This is the moving half of a drone arm's folding joint, 480 a year. All lengths run outward along the arm from the upright fold axis. The fixed fork has a slot 24.1 mm high with its root at -20.05 mm; its tips end at 28 mm. Two 7.97 mm pins on the axis reach in from above and below to 6.5 mm from the arm's centre line, and turn in bushes 8 x 10 x 6 mm. The joint swings 90° and must stop at both ends. A hand-turned collar, bored 39.3 mm behind its M42 x 2 thread, locks the joint; its thread lies from 33 to 62 mm. The arm tube, 35 mm outside, starts at 106 mm. Five leads and their plugs, which are up to 16 x 8 mm across and pass a 20 mm hole, run through and must bend with the joint. The rotors lift with 230 N at 491 mm, in dust and showers.

Thrust, lock, tube and leads all meet here, so I make one piece of 7075-T6, turned from bar and then milled.

The inner end is milled to 24 mm for the fork's slot. A 12 mm throat leaves two 6 mm ears, each bored 10 H7 for a bush. The throat is open at the end and on one side, so the leads bend round the fold axis and aren't drawn out. The square end and the flank both lie 20 mm from the axis and stop against the slot's root; the corner between them has a 20 mm radius so that it can swing.

The M42 x 2 thread runs from 34 to 62 mm. Behind it the outside drops to 39 mm, so the collar can slide back over it.

The tube is bonded 60 mm deep in a 35.3 mm socket. At the socket's inner end the sleeve carries everything: 230 x 385 / 1,915 = 46 MPa. Two rivet positions lie at the sides, where lift bends the sleeve least.

The part in build123d (millimetres):

```python
"""Tongue."""

import math
from build123d import *

TUBE_PLAY = 0.3  # bond line round a tube, on the diameter; it takes up the scatter of drawn tube
LEAD_IN = 0.5
RIVET_HOLE = 3.3
KNUCKLE_D = 48
HEEL_R = 20
TONGUE_T = 24
CONE_FROM = 16
CONE_TO = 28
CONE_BASE = 44
TONGUE_D = CONE_BASE - 0.4  # clear of the collar, whose cone squeezes the fork's tips onto the tongue's flats
BUSH_D, BUSH_L = 10, 6
THROAT = TONGUE_T - 2 * BUSH_L  # between the tongue's ears the leads bend round the pins' axis, and none is drawn out
WIRE_BORE = 20
THREAD_D = 42
RELIEF_FROM = 30
THREAD_FROM = 34
THREAD_TO = 62
FLATS_TO = 33  # clear of the fork's tips as they swing
SLEEVE_D, SLEEVE_END, SLEEVE_BORE, SLEEVE_BORE_FROM, TUBE_FROM = 39, 166, 32, 42, 106
ARM_RIVETS = (136, 156)
ARM_D = 35
SIDES = (1, -1)


def outline(*corners):
    """A face through corners (x, y) or (x, y, radius)."""
    points, ends = [Vector(c[0], c[1]) for c in corners], []
    for k, corner in enumerate(corners):
        p, r = points[k], corner[2] if len(corner) > 2 else 0
        a, b = (points[k - 1] - p).normalized(), (points[(k + 1) % len(points)] - p).normalized()
        half = math.acos(max(-1, min(1, a.dot(b)))) / 2
        ends.append((p + a * r / math.tan(half), p + (a + b).normalized() * (r / math.sin(half) - r), p + b * r / math.tan(half)) if r else (p, None, p))
    edges = []
    for k, (start, middle, end) in enumerate(ends):
        if middle is not None:
            edges.append(Edge.make_three_point_arc(start, middle, end))
        edges.append(Edge.make_line(end, ends[(k + 1) % len(ends)][0]))
    face = Face(Wire(edges))
    return face if face.normal_at().Z > 0 else -face


def lathe_x(profile):
    """The half section of a piece turned about x, from (diameter, x)."""
    return outline(*[(x, d / 2) for d, x in profile])


def across(x, y, z, direction):
    """A place whose z points along the direction."""
    return Plane((x, y, z), z_dir=direction).location


DRILL_POINT = 0.3  # of the diameter
TONGUE_PROFILE = [(TONGUE_D, -HEEL_R), (TONGUE_D, CONE_FROM), (THREAD_D, CONE_TO), (THREAD_D, RELIEF_FROM), (SLEEVE_D, RELIEF_FROM), (SLEEVE_D, THREAD_FROM), (THREAD_D, THREAD_FROM),
                  (THREAD_D, THREAD_TO - (THREAD_D - SLEEVE_D) / 2), (SLEEVE_D, THREAD_TO), (SLEEVE_D, SLEEVE_END - LEAD_IN), (SLEEVE_D - 2 * LEAD_IN, SLEEVE_END)]
TONGUE_SEAT = [(ARM_D + TUBE_PLAY + 2 * LEAD_IN, SLEEVE_END), (ARM_D + TUBE_PLAY, SLEEVE_END - LEAD_IN), (ARM_D + TUBE_PLAY, TUBE_FROM), (SLEEVE_BORE, TUBE_FROM)]
WIRE_TIP = CONE_FROM - WIRE_BORE * DRILL_POINT


def knuckle_waste():
    """What is cut off the tongue's corner, so that it swings about the pins and stops on its flank."""
    return outline((-HEEL_R, -HEEL_R), (-HEEL_R, HEEL_R, HEEL_R), (CONE_FROM + 1, HEEL_R), (CONE_TO, HEEL_R + 2), (CONE_TO, KNUCKLE_D), (-2 * HEEL_R, KNUCKLE_D), (-2 * HEEL_R, -HEEL_R))


bore = [(SLEEVE_BORE, SLEEVE_BORE_FROM), (WIRE_BORE, SLEEVE_BORE_FROM), (WIRE_BORE, CONE_FROM), (0, WIRE_TIP), (0, -HEEL_R)]
with BuildPart() as tongue:
    revolve(lathe_x(TONGUE_PROFILE + TONGUE_SEAT + bore), Axis.X)
    with Locations(*[(FLATS_TO, 0, s * (TONGUE_T + KNUCKLE_D) / 2) for s in SIDES]):
        Box(2 * FLATS_TO, 2 * KNUCKLE_D, KNUCKLE_D, align=(Align.MAX, Align.CENTER, Align.CENTER), mode=Mode.SUBTRACT)
    with BuildSketch(Plane.YZ.offset(CONE_FROM)):
        with Locations(((KNUCKLE_D - WIRE_BORE) / 2, 0)):
            SlotOverall(KNUCKLE_D, THROAT)
    extrude(amount=-CONE_FROM - HEEL_R, mode=Mode.SUBTRACT)
    extrude(knuckle_waste(), TONGUE_T, both=True, mode=Mode.SUBTRACT)
    Cylinder(BUSH_D / 2, KNUCKLE_D, mode=Mode.SUBTRACT)  # H7, for the bushes
    with Locations(*[across(x, 0, 0, (0, 1, 0)) for x in ARM_RIVETS]):
        Cylinder(RIVET_HOLE / 2, KNUCKLE_D, mode=Mode.SUBTRACT)

result = tongue.part
```
